In a robot's hollow joint drive, a cable bundle up to 9.2 mm thick twists as the joint turns, while the rotor round it spins at up to 3,500 rpm. This part keeps them apart and also brings the output's angle to the circuit board at the rear. With z = 0 at the output face, the output flange has a 12 mm bore down to z = 18, with a recess 15.2 mm across and 2 mm deep at its mouth. The rotor's bore is 13 mm. A rubber lip seal runs on the part near z = 27 and keeps grease in. A ring magnet, 11.5 mm in bore and 1.6 mm thick, must sit with its front face at z = 75.4, and its field must not be disturbed. 700 a year.

The part has to fit between a 9.2 mm bundle and a 13 mm spinning bore. An outside of 11.95 mm leaves about 0.5 mm to the rotor all round, and a 10 mm bore lets the thickest bundle through. The wall is just under 1 mm.

It is turned from 16 mm bar in 303 stainless steel, which machines well, gives the seal a smooth track that won't rust, and hardly draws the magnet's field.

A head 14.75 mm across and 1.8 mm thick drops into the flange's recess and sets the depth. The tube is bonded in the 12 mm bore over 16 mm. It carries only seal drag and the twist of the cable, so glue is enough. The bore opens out at the head, so that no edge cuts the cores there. At the rear the cores rub on the bore's edge as the tube turns, and a sharp one would cut them. So this edge has a smooth 0.3 mm radius, which leaves 0.4 mm of the 0.7 mm wall there.

At the rear a step 0.25 mm deep seats the magnet at z = 75.4, and the tube ends flush with it at 77. This end goes in first, through the seal, and the step's square corner can cut the lip. The magnet needs the whole step, which leaves no room for a lead-in. So the corner is deburred, and the tube is pushed in with a smooth cap on its end. The cap is 11.95 mm across over the step, tapers to 11 mm beyond the tube's end, and comes off at the rear before the magnet goes on.

The part in FreeCAD (millimetres):

```python
"""Large cable tube."""

import math
import FreeCAD as App
import Part
from FreeCAD import Vector

BOND = 0.05

PLATE_T = 1
SPIGOTS = (1.6, 2)
WINDING_GAP = 0.6
RING_T = 1.2
RING_GAP = 0.3
RING_NEST = 1.5
RING_SHOULDER = 0.25
MAGNET_T = 1.6
EDGE_R = 0.3  # on the bore's rear edge, where the cores rub

# The large module: its output face is z = 0, and z runs back to the lid
gear_end = 37
tube = (12, 10)  # outside, bore
motor_length = 20  # over the end windings
wall = 3.5
brake_t = 10

winding = gear_end + PLATE_T + SPIGOTS[1] + WINDING_GAP
wall_end = winding + motor_length + 1 + wall
rings = wall_end + brake_t - RING_NEST


def make_cable_tube():
    """Bonded into the output flange: it keeps the harness off the rotor, and brings the output's angle to the board."""
    r, bore, shoulder = (tube[0] - BOND) / 2, tube[1] / 2, rings + 2 * RING_GAP + RING_T
    end = shoulder + MAGNET_T
    # The shoulder's corner is deburred, and goes through the seal under a tapered cap
    points = [
        (bore, end - EDGE_R),
        (bore, 1),
        (bore + 0.8, 0.2),
        (r + 1.4, 0.2),
        (r + 1.4, 2),
        (r, 2),
        (r, shoulder),
        (r - RING_SHOULDER, shoulder),
        (r - RING_SHOULDER, end),
        (bore + EDGE_R, end),
    ]
    outline = [Vector(x, 0, z) for x, z in points]
    k = EDGE_R * (1 - math.sqrt(0.5))
    edge = Part.Arc(outline[-1], Vector(bore + k, 0, end - k), outline[0]).toShape()
    profile = Part.Face(Part.Wire(Part.makePolygon(outline).Edges + [edge]))
    return profile.revolve(Vector(0, 0, 0), Vector(0, 0, 1), 360)


result = make_cable_tube()
Part.show(result)
```
